Wires are screwed to a resin-cast 10 kV/220 V transformer inside a switch's gas-filled tank. Each connection needs a metal insert that is cast into the resin, and one design serves both voltages.

- Outside: a ring tag 0.8 mm thick under an M5 × 8 pan-head screw, whose head is 9.5 mm across. The tag must press on metal, not on resin.
- Inside: a copper strip, 5 × 1 mm, is joined to the insert's inner end, 14 mm below the resin's surface.
- No liquid resin may get into the thread during casting.
- The screw is tightened to 3 N·m, and the insert must not turn.
- Current: under 1 A.
- The closest two inserts are 28 mm apart, centre to centre.
- Dry gas, −25 to +40 °C outside the tank.
- Four in each transformer, 4,000 a year.

With less than 1 A to carry, the screw and the resin set the size, not the current. The insert is a plain brass cylinder, 12 mm across and 16 mm long, turned from bar. C360 cuts quickly, takes a clean M5 thread and solders well to the copper strip.

It stands 2 mm out of the resin, so the tag is clamped on brass. The 12 mm face is wider than the screw's 9.5 mm head.

The thread is 9 mm deep, and the screw enters it by 8 − 0.8 = 7.2 mm. The core hole ends 3.3 mm short of the inner end. That closed end keeps resin out and gives the strip a solid face.

Grip on the resin comes from the cylinder's skin: π × 12 × 14 = 528 mm². Tightening loads it with 3000 / (6 × 528) = 0.95 MPa in shear, little for epoxy bonded to clean brass, so I leave out knurls and grooves. Their sharp edges would also concentrate the field at the 10 kV ends.

CAD program (build123d, mm):

```python
"""Supply terminal."""

from build123d import *

DOWN = (Align.CENTER, Align.CENTER, Align.MAX)
CUT = Mode.SUBTRACT
COARSE = {3: 0.5, 4: 0.7, 5: 0.8, 6: 1, 8: 1.25, 10: 1.5, 12: 1.75, 14: 2}
VT_INSERT = 14
VT_PROUD = 2


def turned(*profile):
    """A round piece from its (radius, z) outline."""
    with BuildPart() as piece:
        with BuildSketch(Plane.XZ):
            Polygon(*profile, align=None)
        revolve(axis=Axis.Z)
    return piece.part


def tapped(d, depth, pitch=None):
    """A blind thread, down from z = 0, with its core hole three pitches deeper."""
    pitch = pitch or COARSE[d]
    core, floor = (d - pitch) / 2, -depth - 3 * pitch
    return turned((0, 0), (d / 2, 0), (d / 2, -depth), (core, -depth), (core, floor), (0, floor - 0.6 * core))


with BuildPart() as terminal:
    with Locations((0, 0, VT_PROUD)):
        Cylinder(6, VT_INSERT + VT_PROUD, align=DOWN)
        add(tapped(5, 9), mode=CUT)

result = terminal.part
```
